For the aileron's underside we need a skin. Take x aft from the wing joint and y outboard from the wing root. The aileron fills y 406.5 to 930 and hinges at x 106; its trailing edge is at x 150, and the underside is a plane sloping 0.073 to the chord.

A flexible hinge strip, 14 mm wide and centred on the hinge line, is glued across the outside of this skin and the wing's. The wing's skin stops 0.5 mm ahead of the line. Inside, a spar is glued from x 107 to 113, with five ribs behind it up to 142.5 mm apart, and the upper skin joins at the trailing edge. At 30 m/s the air can press with 550 Pa. The surface must stay light, since its mass hangs behind the hinge. Two per aircraft, 120 a year.

The underside is a true plane, so the skin needs no forming: it is a rectangle of 0.5 mm ASA cut from sheet on the laser. It is 523.5 mm long, the aileron's full span, and 43.6 mm wide measured along the slope.

That width puts its front edge 0.5 mm behind the hinge line. With the wing's skin ending 0.5 mm ahead, the strip has 1 mm of free length to bend in and 6.5 mm of glued width on the aileron.

Between spar and trailing edge 37 mm is unsupported. Taken as free to turn at both edges, the skin sees 2.3 MPa at 550 Pa and bows about 0.6 mm. The ribs and the glued edges reduce that. A thicker skin would bow less but add weight behind the hinge, where it invites flutter.

CAD program (CadQuery, mm):

```python
"""Aileron lower skin, drawn flat. X = 0 is the trailing edge (the brief's x 150) and X runs aft along the slope; Y is outboard from the wing root."""

import math
import cadquery as cq

SKIN = 0.5
WING_TAIL = 150
LOWER = (0.073, 0.47)
HINGE_X = 106
HINGE_GAP = 0.5
AILERON_SPAN = (406.5, 930)


def plate(x0, x1, y0, y1, thickness):
    """Sheet of that outline, with its middle plane at Z = 0."""
    return (
        cq.Workplane("XY")
        .center((x0 + x1) / 2, (y0 + y1) / 2)
        .box(x1 - x0, y1 - y0, thickness)
    )


span = AILERON_SPAN
flank = LOWER
gap = HINGE_GAP

width = (WING_TAIL - HINGE_X - gap) * math.hypot(1, flank[0])

result = plate(-width, 0, *span, SKIN)
```
